A crop-spraying drone's 13 kg battery drops between two upright guides, and one catch must snap shut by itself to stop it creeping upward in flight; the guides carry the weight. Measure from the outer face of one guide and from the top of the battery's lug. The lug is 3 mm thick and 22 mm wide, and ends 4 mm inside that face; above it the battery's lid stands 8 mm inside the face and 31 mm high. The guide offers two bosses for 3.5 mm thread-forming screws, on the centreline 62.4 and 85.5 mm below the lug's top. A frame beam runs 17 mm outside the face, up to 22 mm below the lug. A gloved thumb must release the catch with less than 10 N. 30,000 a year.

The catch has to close on its own and open under a thumb, so I make it one springy leaf with no pivot and no separate spring. PA6-GF30 is stiff enough for that and moulds in one shot. The leaf is 16 mm wide, 3 mm thick and 130.5 mm long, with two 3.8 mm holes at its foot.

The barb reaches 7.4 mm inward, which puts it 3.4 mm over the lug and leaves 0.6 mm to the lid. Its underside is flat and sits 0.3 mm above the lug. Its top slopes 16 mm over that reach, so the falling battery pushes the leaf aside. I split the barb into three ribs of 3.2 mm, to avoid a thick lump on a thin leaf.

The leaf runs on 6 mm above the lid as a thumb tab. From the edge of the upper boss to the thumb is about 88 mm, and at that length some 7 N clear the lug. The root then bears 7 × 88 / 24 = 26 MPa.

The part in CadQuery (millimetres):

```python
"""Battery catch. A leaf whose barb snaps over the lug of the battery's flange; a thumb bends it aside with 7 N.

x points outward and z up: the guide's outer face lies at x = 168, the lug's top at z = 647, the centreline at y = 0.
"""

import cadquery as cq

DRAFT = 1
SEAL_GAP = 1
BATTERY_RIM = 648
LID_H = 30
CASE_TOP = BATTERY_RIM - SEAL_GAP
GUIDE_X = 155
LID_X = GUIDE_X + 5
CATCH_X = GUIDE_X + 13
CATCH_T = 3
CATCH_W = 16
CATCH_SCREWS = ((0, 561.5), (0, 584.6))

tip, under = LID_X + 0.6, CASE_TOP + 0.3
bottom, top = CATCH_SCREWS[0][1] - 8, BATTERY_RIM + LID_H + 6

ramp = (
    cq.Workplane("XZ")
    .polyline([(tip, under - 1), (tip, under + 2), (CATCH_X, under + 18), (CATCH_X, under - 1)])
    .close()
    .extrude(20, both=True)
)
barb = (
    cq.Workplane("ZY", origin=(CATCH_X, 0, under + 10))
    .pushPoints([(0, y) for y in (-5.8, 0, 5.8)])
    .rect(20, 3.2)
    .extrude(CATCH_X - tip, taper=0.6)
    .intersect(ramp)
)
leaf = (
    cq.Workplane("YZ", origin=(CATCH_X, 0, (bottom + top) / 2))
    .placeSketch(cq.Sketch().rect(CATCH_W, top - bottom).vertices().fillet(3))
    .extrude(CATCH_T, taper=DRAFT)
)
screws = (
    cq.Workplane("YZ", origin=(CATCH_X, 0, 0))
    .pushPoints(CATCH_SCREWS)
    .circle(3.8 / 2)
    .extrude(CATCH_T)
)

result = leaf.union(barb).cut(screws)
```
